This plate closes the idler end of a belt-driven slide and carries its end stops. Heights are from the base's underside, sideways distances from its middle. The base's end is 105 wide, with M4 threads at ±43.5, heights 6.5 and 15.5, and 3 mm pins at ±31, height 17, standing 5 mm out. Two M4 screws at ±18.4, height 16, are turned from outside and pull the belt's idler with up to 585 N each. Two 12 mm buffers sit at ±28.5, height 46, each on an M4 screw reaching 7 mm in; a 14 J hit crushes them 13.6 mm and loads the pair with about 2 × 14/0.0136 = 2060 N. A channel-shaped cover rests at height 59.2, held by two M3 screws at ±18.5, 6 mm out from the base. Its skirts are 66 apart inside, 2 thick, hang to 53, and bevel inward at 45 degrees above 55. Dry indoor air; 800 a year.

The buffers decide the thickness. They push 30.5 mm above the upper screws: 2060 × 30.5 over 75 × 12²/6, the width left between the sunk heads, is 35 MPa. So 12 mm of milled and anodised 6061-T6 is ample. It also keeps the buffers' threads blind: 8.1 deep, with the drill stopping 1.2 mm short of the outer face.

Base and idler screws have their heads sunk 4.5 mm, so nothing stands out. One pin hole is a slot 0.6 mm longer than the other, which takes up error in the pins' spacing. Above a rounded shoulder at 48 the plate narrows to the cover's width, then to a 65.2 mm tongue inside the skirts, 0.4 mm clear each side. The ledge lies 0.3 mm below them, so the cover rests on the tongue's top alone.

The trade-off is the low fixing: a hit tips the plate about its lower edge and puts about 2060 × 45/(2 × 14.5 + 2 × 5.5²/14.5) = 2.8 kN on each upper screw.

The model, in OpenSCAD:

```openscad
// Far end plate.

$fn = 96;
eps = 0.01;

SIDES = [-1, 1];
PITCH = [[2.5, 0.45], [3, 0.5], [4, 0.7], [5, 0.8]];
CLEAR = [[2.5, 2.9], [3, 3.4], [4, 4.5], [5, 5.5]];
COUNTERBORE = [[3, 6], [4, 7.5], [5, 9]];
LEAD_IN = 0.3;  // at the mouths of tapped and reamed holes
DRILL_POINT = 140;
REAM_STOCK = 0.1;  // left on the diameter
REAM_ROOM = 1;  // drilled past the reamer
BODY_W = 105;
PLATE_T = 12;
HALF_W = BODY_W / 2;
END_SCREWS = [for (s = SIDES, z = [6.5, 15.5]) [s * 43.5, z]];  // y, z
END_DOWELS = [for (s = SIDES) [s * 31, 17]];
DOWEL_DEPTH = 5.5;
DOWEL_FREE = 3.02;
DOWEL_SLIDE = 0.6;  // the second pin of a pair slides in a slot, which takes up the error in their pitch
COVER_Z = 53;
COVER_Y = 35;
COVER_SKIRT = 2;
COVER_WALL = 2;
COVER_ROOF = 6.2;
COVER_SCREW_Y = 18.5;
COVER_THREAD = 6.2;
PLATE_BOTTOM = 1;
PLATE_CHAMFER = 2.2;
PLATE_SHOULDER = 48;
PLATE_R = 3;
PLATE_TOP = COVER_Z + COVER_ROOF;
PLATE_LEDGE = COVER_Z - 0.3;
TONGUE_Y = COVER_Y - COVER_WALL - 0.4;  // the cover's skirt straddles a tongue
PLATE_SINK = 4.5;
LONG_BUFFER_Z = 46;
LONG_BUFFER_Y = 28.5;
LONG_BUFFER_THREAD = 8.1;
IDLER_Z = 16;
DRAW_Y = 18.4;

// A symmetric outline from its half.
function both_sides(half) =
    concat(half, [for (i = [len(half) - 1 : -1 : 0]) [-half[i][0], half[i][1]]]);

function arc(centre, r, start, end, steps = 24) =
    [for (i = [0 : steps])
        let (a = start + (end - start) * i / steps)
        centre + r * [cos(a), sin(a)]];

function tap_drill(d) = d - lookup(d, PITCH);

function reamer_drill(d) = round((d - REAM_STOCK) * 10) / 10;

function drill_point(d) = d / 2 / tan(DRILL_POINT / 2);

// Holes go down from z = 0.
module blind_hole(d, depth, pilot, drilled) {
    rotate_extrude()
        polygon([
            [0, eps],
            [d / 2 + LEAD_IN + eps, eps],
            [d / 2, -LEAD_IN],
            [d / 2, -depth],
            [pilot / 2, -depth],
            [pilot / 2, -drilled],
            [0, -drilled - drill_point(pilot)]
        ]);
}

module tapped_hole(d, depth) {
    blind_hole(d, depth, tap_drill(d), depth + 3 * lookup(d, PITCH));
}

module dowel_hole(d, depth = DOWEL_DEPTH) {
    blind_hole(d, depth, reamer_drill(d), depth + REAM_ROOM);
}

module dowel_slot(depth) {
    translate([0, 0, -depth])
        linear_extrude(depth + eps)
            hull()
                for (s = SIDES)
                    translate([0, s * DOWEL_SLIDE / 2])
                        circle(d = DOWEL_FREE);
}

module counterbored_hole(d, sink, depth) {
    translate([0, 0, -sink])
        cylinder(d = lookup(d, COUNTERBORE), h = sink + eps);
    translate([0, 0, -depth - eps])
        cylinder(d = lookup(d, CLEAR), h = depth + 2 * eps);
}

// Places at the points (y, z) of the outer face, with z out of the plate.
module on_outer(points) {
    for (p = points)
        translate([0, p[0], p[1]])
            rotate([0, -90, 0])
                children();
}

// Places at the points (y, z) of the inner face, with z out of the plate.
module on_inner(points) {
    for (p = points)
        translate([PLATE_T, p[0], p[1]])
            rotate([0, 90, 0])
                children();
}

// The plate's outline, with the ledges for the cover.
module plate_outline() {
    top_y = TONGUE_Y - COVER_ROOF + COVER_SKIRT;
    knee = COVER_Z + COVER_SKIRT;
    polygon(both_sides(concat(
        [[HALF_W - PLATE_CHAMFER, PLATE_BOTTOM],
         [HALF_W, PLATE_BOTTOM + PLATE_CHAMFER]],
        arc([HALF_W - PLATE_R, PLATE_SHOULDER - PLATE_R], PLATE_R, 0, 90),
        arc([COVER_Y + PLATE_R, PLATE_SHOULDER + PLATE_R], PLATE_R, 270, 180),
        [[COVER_Y, PLATE_LEDGE],
         [TONGUE_Y, PLATE_LEDGE],
         [TONGUE_Y, knee],
         [top_y, PLATE_TOP]]
    )));
}

// The plate without its buffer and idler screw holes.
module end_plate() {
    difference() {
        rotate([90, 0, 90])
            linear_extrude(PLATE_T)
                plate_outline();
        on_outer(END_SCREWS)
            counterbored_hole(4, PLATE_SINK, PLATE_T);
        on_inner(END_DOWELS)
            dowel_hole(DOWEL_FREE);
        on_inner([END_DOWELS[1]])
            dowel_slot(DOWEL_DEPTH);
        for (s = SIDES)
            translate([PLATE_T / 2, s * COVER_SCREW_Y, PLATE_TOP])
                tapped_hole(3, COVER_THREAD);
    }
}

LONG_BUFFER_HOLES = [for (s = SIDES) [s * LONG_BUFFER_Y, LONG_BUFFER_Z]];

difference() {
    end_plate();
    on_inner(LONG_BUFFER_HOLES)
        tapped_hole(4, LONG_BUFFER_THREAD);
    on_outer([for (s = SIDES) [s * DRAW_Y, IDLER_Z]])
        counterbored_hole(4, PLATE_SINK, PLATE_T);
}
```
